The lowest bay of a freezer rack needs something that keeps its cryobox in and swings out of the way. Heights are from the bay's floor, depths from the open front.

- Two 0.9 mm walls stand 139.2 mm apart inside. Each has a 3.3 mm hole at height 11 mm, depth 12 mm, and 3 mm of free space outside.
- Each wall has an upright rib inside, 0.5 mm high and 10 mm long, centred 2.5 mm above and 6 mm ahead of the hole, to catch the part when shut.
- The box is 133 mm wide and 52 mm high; pushed home, its front is at depth 9.1 mm. Tipped, it pushes forward with 4.5 N.
- Shut, nothing may pass the open front.
- Open, the box slides out at floor level, while the rack stands on a bench 1.8 mm below that floor.
- One gloved finger works it, with 10 N at most.
- -196 to +121 °C, washed wet. Yearly need: 6,000.

A sprung wire bail can be hinge, latch and finger pull in one piece. It is 1.5 mm half-hard 304 wire, formed on a wire bender. The bender leaves it 6.5 mm wider at the hooks than it sits, so the legs press on the walls with about 4.3 N and catch behind the ribs by 0.45 mm. The hooks are short enough to thread through the holes, and stand 2.65 mm outside the walls.

The bench settles the shape. From pivot to tab the wire runs 28 mm; if flat, its tab would touch the bench with the knees still 3.6 mm above the floor. So bar and tab are cranked 38 degrees back from the 19 mm legs. Opened, the legs drop 19 x sin 38 = 11.7 mm, and the bar lies with its top level with the floor.

Shut, the tab stands 5.7 mm clear of the box for a fingertip. The hold, estimated at 7.1 N but near 4.7 N at the worst tolerances, must be tested, and so must the finger's pull. The tipped box's 4.5 N sets the extra width. With 5.5 mm the hold is about 6 N, but near 4 N at the worst: 0.5 N short, so some bails would let their box go. The hold grows in step with the width, so 6.5 mm gives 4 x 6.5 / 5.5 = 4.7 N at the worst, only 0.2 N to spare. More width would cost the finger: if tolerances can add as much as they take, the stiffest bail opens with about 9.5 N at 6.5 mm, but 10.1 N at 7 mm, over the 10 N allowed. The model below draws the wire as it sits between the walls, without the extra width.

CAD program (CadQuery, mm):

```python
"""Low retainer, as it sits between the walls.

The origin is midway between the walls' holes; x runs across the bay, y up the legs, z to the back.
The legs are drawn upright; shut, they lean 32 degrees forward.
The bender leaves the wire 6.5 wider at the hooks than drawn, so that the legs press on the walls.
"""

from math import cos, radians, sin, tan
import cadquery as cq

WIRE_D, WIRE_R = 1.5, 3
LEG_X, LEG_L, BAR_RISE = 68.8, 19, 2.5
TAB_FOOT, TAB_TOP, TAB_H = 16, 9, 6.5
HOOK_X, PIN_DROP = 72.4, 1
HOOK_R, HOOK_L = 2.25, 2.8              # one diameter inside, and short enough to thread
CRANK = 38                              # opened, the lowest bar and tab lie flat on the bench, below the box


def both_halves(half):
    """The corners (x, y, z, radius) of a symmetric wire, from those of its right half."""
    return half + [(-x, y, z, r) for x, y, z, r in reversed(half)]


def retainer_path(crank):
    """Hook, pin and leg, then bar and tab in a plane that is cranked back from the legs'."""
    bar = [(x, LEG_L + rise * cos(radians(crank)), rise * sin(radians(crank)), WIRE_R)
           for x, rise in ((LEG_X, 0), (TAB_FOOT / 2, BAR_RISE), (TAB_TOP / 2, BAR_RISE + TAB_H))]
    return both_halves([(HOOK_X, -HOOK_L, 0, 0), (HOOK_X, -PIN_DROP, 0, HOOK_R), (LEG_X, 0, 0, HOOK_R), *bar])


def rounded_path(corners):
    """A wire of straight lines through the corners, with an arc of its own radius at each inner one."""
    points = [cq.Vector(*c[:3]) for c in corners]
    edges, start = [], points[0]
    for before, p, after, corner in zip(points, points[1:], points[2:], corners[1:]):
        r = corner[3]
        u, v = (before - p).normalized(), (after - p).normalized()
        half_angle = u.getAngle(v) / 2
        setback = r / tan(half_angle)
        arc_start, arc_end = p + u * setback, p + v * setback
        arc_mid = p + (u + v).normalized() * (r / sin(half_angle) - r)
        edges.append(cq.Edge.makeLine(start, arc_start))
        edges.append(cq.Edge.makeThreePointArc(arc_start, arc_mid, arc_end))
        start = arc_end
    edges.append(cq.Edge.makeLine(start, points[-1]))
    return cq.Wire.assembleEdges(edges)


corners = retainer_path(CRANK)
d = WIRE_D

result = (
    cq.Workplane("ZX", origin=corners[0][:3])
    .circle(d / 2)
    .sweep(rounded_path(corners))
)
```
